The outer side of a grinder's right-hand wheel guard is shut by a cover that the user takes off to change the wheel. Taking z = 0 at the guard's rim, on the shaft axis, with z outward, x rearward and y up, the rim follows a 183 mm disc with a 48 mm wide round pocket reaching back to a centre at (110, -5); the front is open between lines at 116 and 226 degrees (from the rear over the top), each moved 10 mm into the opening, but a 76 mm disc round the shaft stays covered. M5 threads wait at radius 86.5, at 116, 226 and 330 degrees; the turning shaft reaches z = 11 and its 19 mm nut z = 8, grit strikes the inside at up to 27 m/s, and 20,000 are needed a year.

The cover repeats the guard's outline, so the joint is closed from lip to lip and the dust pocket is shut too. It is a shallow A380 die casting, 8 mm deep with 2.5 mm walls and draft toward the outside, painted.

A flat cover of that depth would be 5.5 mm deep inside, and the shaft reaches 11. A dome over the hub, 69 mm across and 15.5 high, raises the inside to 21 mm and leaves 10 mm above the shaft's end. Its curve also stiffens the middle.

At the three screws the wall thickens into solid ears. Each has a 5.5 mm hole and a recess that leaves 4 mm of metal under the head and its lock washer. The recesses and holes taper, so they are cast without drilling.

The outer edge is rounded to 2.5 mm, since hands hold the cover at every wheel change. The three ears stand 2.3 mm past the outline, where that round would miss them and leave their top edges square. So they have a round of their own, of 0.8 mm; the rim round each recess is only 1.8 mm wide there, too narrow for 2.5. The ears end 0.2 mm below the cover's face, so that their round runs out cleanly against the cover's. Whether these walls stop the pieces of a burst wheel still has to be tested.

The part in FreeCAD (millimetres):

```python
"""Right cover."""

from math import acos, asin, atan2, cos, degrees, hypot, radians, sin, sqrt, tan

import FreeCAD as App
import Part
from FreeCAD import Vector

DRAFT = 2
CLEAR = {4: 4.5, 5: 5.5, 6: 6.6}                    # clearance holes
GUARD_R = 91.5
HUB_R = 38
UPPER_LIP, LOWER_LIP, REAR_BOSS, LIP_INSET = 116, 226, 330, 10
COVER_SCREW_R = 86.5
PORT = (110, -5)
PORT_BULGE = 24
COVER_T, COVER_WALL, COVER_EAR, COVER_SEAT, DOME_R, DOME_H = 8, 2.5, 7.5, 4, 34.5, 15.5
EAR_DROP, EAR_EDGE = 0.2, 0.8                       # the ears end just below the face, so that their round meets the cover's cleanly
UP = Vector(0, 0, 1)


def polar(r, angle):
    return r * cos(radians(angle)), r * sin(radians(angle))


COVER_SCREWS = [polar(COVER_SCREW_R, a) for a in (UPPER_LIP, LOWER_LIP, REAR_BOSS)]


def beside(r, angle, side):
    """The point at the radius r that lies to the left of the ray at an angle, side away from it."""
    return polar(r, angle + degrees(asin(side / r)))


def facing(arc, following):
    """The direction that an outline faces where it leaves one arc for the next, straight or by touching it."""
    (x0, y0), r0 = arc
    (x1, y1), r1 = following
    lean = acos(round((r0 - r1) / hypot(x1 - x0, y1 - y0), 12))
    return degrees(atan2(y1 - y0, x1 - x0) - lean)


def drafted(plan, height, angle=DRAFT):
    """A solid that has the plan's outline at z = 0 and narrows toward the top.

    The plan lists arcs counterclockwise as (centre, radius), with negative radii for
    hollow ones; tangent lines join the arcs that do not touch.
    """
    inset = height * tan(radians(angle))

    def foot_and_head(arc, direction):
        center, r = arc
        base = Vector(*center, 0)
        return (
            base + Vector(*polar(r, direction), 0),
            base + Vector(*polar(r - inset, direction), height),
        )

    walls, bottom, top = [], [], []
    for i, arc in enumerate(plan):
        following = plan[(i + 1) % len(plan)]
        start, end = facing(plan[i - 1], arc), facing(arc, following)
        center, r = arc
        turn = (end - start) % 360 if r > 0 else -((start - end) % 360)
        feet, heads = zip(*(foot_and_head(arc, start + k * turn / 2) for k in range(3)))
        bottom.append(Part.Arc(*feet).toShape())
        top.append(Part.Arc(*heads).toShape())
        k = 0 if r > 0 else 2
        walls.append(Part.makeLine(feet[k], heads[k]).revolve(Vector(*center, 0), UP, abs(turn)))

        foot, head = foot_and_head(following, end)
        if foot.distanceToPoint(feet[2]) > 1e-4:
            bottom.append(Part.makeLine(feet[2], foot))
            top.append(Part.makeLine(heads[2], head))
            walls.append(Part.Face(Part.makePolygon([feet[2], foot, head, heads[2], feet[2]])))
    caps = [Part.Face(Part.Wire(edges)) for edges in (bottom, top)]
    return Part.makeSolid(Part.makeShell(walls + caps))


def round_top(shape, z, r):
    """Rounds all edges of the flat top at the height z."""
    edges = [e for e in shape.Edges if all(abs(v.Z - z) < 1e-5 for v in e.Vertexes)]
    return shape.makeFillet(r, edges)


def bosses(r, z0, z1, angle=DRAFT, edge=0):
    """Drafted round bosses or core pins at the cover screws, with the radius r at their tips, z1; edge rounds their top edges."""
    height = abs(z1 - z0)
    shapes = []
    for x, y in COVER_SCREWS:
        boss = Part.makeCone(
            r + height * tan(radians(angle)), r, height, Vector(x, y, z0), Vector(0, 0, z1 - z0)
        )
        if edge:
            boss = round_top(boss, z1, edge)
        shapes.append(boss)
    return shapes


def guard_plan():
    """The outline where guard and cover meet: a disc with the dust pocket behind and the work opening in front."""
    x, y = PORT
    port_angle = degrees(atan2(y, x))
    r = 7
    return [
        (PORT, PORT_BULGE),
        (beside(GUARD_R + r, port_angle, PORT_BULGE + r), -r),
        ((0, 0), GUARD_R),
        (beside(GUARD_R - r, UPPER_LIP, LIP_INSET - r), r),
        (beside(HUB_R + r, UPPER_LIP, LIP_INSET + r), -r),
        ((0, 0), HUB_R),
        (beside(HUB_R + r, LOWER_LIP, -LIP_INSET - r), -r),
        (beside(GUARD_R - r, LOWER_LIP, r - LIP_INSET), r),
        ((0, 0), GUARD_R),
        (beside(GUARD_R + r, port_angle, -PORT_BULGE - r), -r),
    ]


def dome(r, z0, z1):
    ball = (r * r + (z1 - z0) ** 2) / (2 * (z1 - z0))
    latitude = degrees(asin((ball - (z1 - z0)) / ball))
    return Part.makeSphere(ball, Vector(0, 0, z1 - ball), UP, latitude, 90, 360)


def cover_room():
    ear = COVER_EAR + 1.5
    r = 2
    port, port_upper, disc, _, hub_upper, hub, hub_lower, _, _, port_lower = [
        (center, radius - COVER_WALL) for center, radius in guard_plan()
    ]
    upper, lower, rear = [(screw, -ear) for screw in COVER_SCREWS]

    # corners between the ears and the rim
    rim = GUARD_R - COVER_WALL - r
    swing = degrees(acos((rim**2 + COVER_SCREW_R**2 - (ear + r) ** 2) / (2 * rim * COVER_SCREW_R)))

    # corners between the ears and the lips
    side = LIP_INSET - COVER_WALL - r
    lip = hypot(COVER_SCREW_R - sqrt((ear + r) ** 2 - side**2), side)

    plan = [
        port,
        port_upper,
        disc,
        (polar(rim, UPPER_LIP - swing), r),
        upper,
        (beside(lip, UPPER_LIP, side), r),
        hub_upper,
        hub,
        hub_lower,
        (beside(lip, LOWER_LIP, -side), r),
        lower,
        (polar(rim, LOWER_LIP + swing), r),
        disc,
        (polar(rim, REAR_BOSS - swing), r),
        rear,
        (polar(rim, REAR_BOSS + swing), r),
        disc,
        port_lower,
    ]
    height = COVER_T - COVER_WALL
    room = round_top(drafted(plan, height, 2 * DRAFT), height, 1)
    return room.multiFuse(
        [
            dome(DOME_R - 2, COVER_T - COVER_WALL, COVER_T + DOME_H - COVER_WALL),
            *bosses(CLEAR[5] / 2, 0, COVER_SEAT, 3),
        ]
    )


cover = round_top(drafted(guard_plan(), COVER_T), COVER_T, 2.5)
cover = cover.multiFuse(
    [
        *bosses(COVER_EAR - 0.5, 0, COVER_T - EAR_DROP, edge=EAR_EDGE),
        dome(DOME_R, COVER_T, COVER_T + DOME_H),
    ]
)
cover = cover.cut(cover_room())
for recess in bosses(5, COVER_T, COVER_SEAT, 3):
    cover = cover.cut(recess)

result = cover.removeSplitter()
Part.show(result)
```
